- Fixed on the front end of a sliding rod inside a hand tool. It seats the return spring and ends the stroke.
- Datum: the rod's front shoulder, 6 mm across, with an M4 stud standing 8 mm forward of it.
- Surrounding tube: 10 mm bore, full width up to 39 mm forward of the datum.
- Guide, fixed in the tube: its front face is 90 mm behind the datum with the rod home, and the stroke ends there. Acetal, 6.2 mm ribbed bore, yields near 65 MPa.
- Spring, between this piece and the guide: 9.2 mm outside, 8 mm bore, free length 148 mm, 18 mm when solid, 0.073 N/mm. It should push at least 1.5 N at home and never close solid.
- End-of-stroke blow: 445 N.
- It must never unscrew in use.
- Quantity: 8,000 a year. Greased.

The length does two jobs. With the spring's seat 33 mm ahead of the rod's shoulder, the spring is 123 mm long at home and pushes 25 × 0.073 = 1.8 N. At full stroke the sleeve meets the guide with 33 mm left for a spring that is solid at 18 mm. The sleeve takes the blow, not the coils.

The sleeve is 7.5 mm across, inside the spring's 8 mm bore. Its end lands on about 18 mm² of the guide, counting the ribs, so 445 N gives about 25 MPa on the acetal. A 9.4 mm collar, 2 mm thick, carries the spring and clears the tube by 0.3 mm all round.

It is a plain round piece, 35 mm long, so it is turned from free-cutting 11SMnPb30 in one go. The blind M4 thread is 10 mm deep for the 8 mm stud, so the end face seats on the shoulder before the stud bottoms. Thread lock holds it.

CAD program (FreeCAD, mm):

```python
"""Rod stop. The collar seats the spring; the sleeve meets the guide at the end of the stroke.

z = 0 is the collar's front face; z runs backward, to the rod's front shoulder at z = 35.
"""

import FreeCAD as App
import Part
from FreeCAD import Vector

STOP_L, STOP_D, COLLAR_D, COLLAR_T, STOP_HOLE_L = 35, 7.5, 9.4, 2, 10
THREAD = 4
PITCH = 0.7

hole, core = STOP_L - STOP_HOLE_L, (THREAD - PITCH) / 2

collar = Part.makeCylinder(COLLAR_D / 2, COLLAR_T)
sleeve = Part.makeCylinder(STOP_D / 2, STOP_L - 0.2 - COLLAR_T, Vector(0, 0, COLLAR_T))
chamfer = Part.makeCone(STOP_D / 2, STOP_D / 2 - 0.2, 0.2, Vector(0, 0, STOP_L - 0.2))
body = collar.multiFuse([sleeve, chamfer])

thread = Part.makeCylinder(THREAD / 2, STOP_HOLE_L, Vector(0, 0, hole))
drill = Part.makeCylinder(core, 3 * PITCH, Vector(0, 0, hole - 3 * PITCH))
tip = Part.makeCone(0, core, 0.6 * core, Vector(0, 0, hole - 3 * PITCH - 0.6 * core))

result = body.cut(thread.multiFuse([drill, tip])).removeSplitter()
Part.show(result)
```
